- Serves as a permanent pivot pin in a small hand-operated clamp; the same pin is used at two pivots.
- Datum: front face of a 16 mm stack of aluminium knuckles or fork cheeks.
- Hole: Ø4.8 to 13 mm deep, a 118° drill cone, then Ø4.0 out through the rear cheek.
- The pin stays fixed in the rear cheek. The parts between must turn freely on it, by up to 113° at one pivot and more than 200° at the other, and must not be pinched.
- Worst load: 1.1 kN across the pin, half of it carried by the rear cheek.
- Up to 3 mm may stand out, both ends taken together.
- Room air, up to 150 °C, occasional alcohol; never opened for service.
- 100,000 a year.

A pin that must hold for good yet leave the pivot loose needs its own stop. The 4.7 mm shank ends in a shoulder 13.2 mm under the head. The shoulder lands on the step in the hole, so rolling the tail clamps only the last 3 mm of the rear cheek. The head stays 0.2 mm off the front face and pinches nothing.

Soft C10C steel suits both cold heading and the rolled tail, and zinc plating protects it in room air. The tail is 3.9 mm across, with a 2.8 mm bore at its end so that it rolls out to 6 mm. The bore, with its cone, reaches only 1.1 mm inside the rear face, so the tail is solid through most of the cheek. There, 550 N over 11.9 mm² gives 46 MPa of shear, the highest in the pin.

The domed head is 8 mm across and 2 mm high. With its gap it stands out 2.2 mm, and the rolled tail 0.7 mm: 2.9 mm in all.

The part in CadQuery (millimetres):

```python
"""Rivet. A semi-tubular shoulder rivet, with its tail rolled over. The head's underside is z = 0."""

from math import radians, sqrt, tan
import cadquery as cq

WIDTH = 16
RIVET_D, HOLE_D = 4.7, 4.8
HEAD_D = 8
HEAD_H, HEAD_RIM = 2, 0.4
TAIL_D = 3.9
STEP_DEPTH, DRILL_POINT = 13, 118  # the rivet's shoulder seats on this step of its hole
HEAD_PLAY = 0.2  # the shoulder holds the head off, so that setting pinches neither hinge nor fork
GRIP, SHANK_L = WIDTH + HEAD_PLAY, STEP_DEPTH + HEAD_PLAY
SOLID_L, TAIL_BORE, TAIL_CONE, ROLL_D, ROLL_H = 15.7, 2.8, 0.6, 6, 0.7
ROLL_R = 0.6


def slope(angle):
    return tan(radians(angle))


def step(d):
    """How far the drill's cone falls from the hole's wall to the diameter d."""
    return (HOLE_D - d) / 2 / slope(DRILL_POINT / 2)


def rivet_shank():
    """Its outline from the head's rim over the shoulder to the tail."""
    return [(HEAD_D / 2, 0), (RIVET_D / 2, 0), *[(d / 2, -SHANK_L - step(d)) for d in (RIVET_D, TAIL_D)]]


bore, end = TAIL_BORE / 2, -GRIP - ROLL_H
dome_h = HEAD_H - HEAD_RIM
dome_r = ((HEAD_D / 2) ** 2 + dome_h**2) / (2 * dome_h)
dome_mid = (HEAD_D / 4, HEAD_H - dome_r + sqrt(dome_r**2 - (HEAD_D / 4) ** 2))

result = (
    cq.Workplane("XZ")
    .moveTo(0, HEAD_H)
    .threePointArc(dome_mid, (HEAD_D / 2, HEAD_RIM))
    .polyline([*rivet_shank(), (TAIL_D / 2, -GRIP), (ROLL_D / 2, -GRIP)], includeCurrent=True)
    .lineTo(ROLL_D / 2, end + ROLL_R)
    .tangentArcPoint((ROLL_D / 2 - ROLL_R, end), relative=False)
    .lineTo(bore + ROLL_R, end)
    .tangentArcPoint((bore, end + ROLL_R), relative=False)
    .lineTo(bore, -SOLID_L)
    .lineTo(0, TAIL_CONE - SOLID_L)
    .close()
    .revolve(360, (0, 0, 0), (0, 1, 0))
)
```
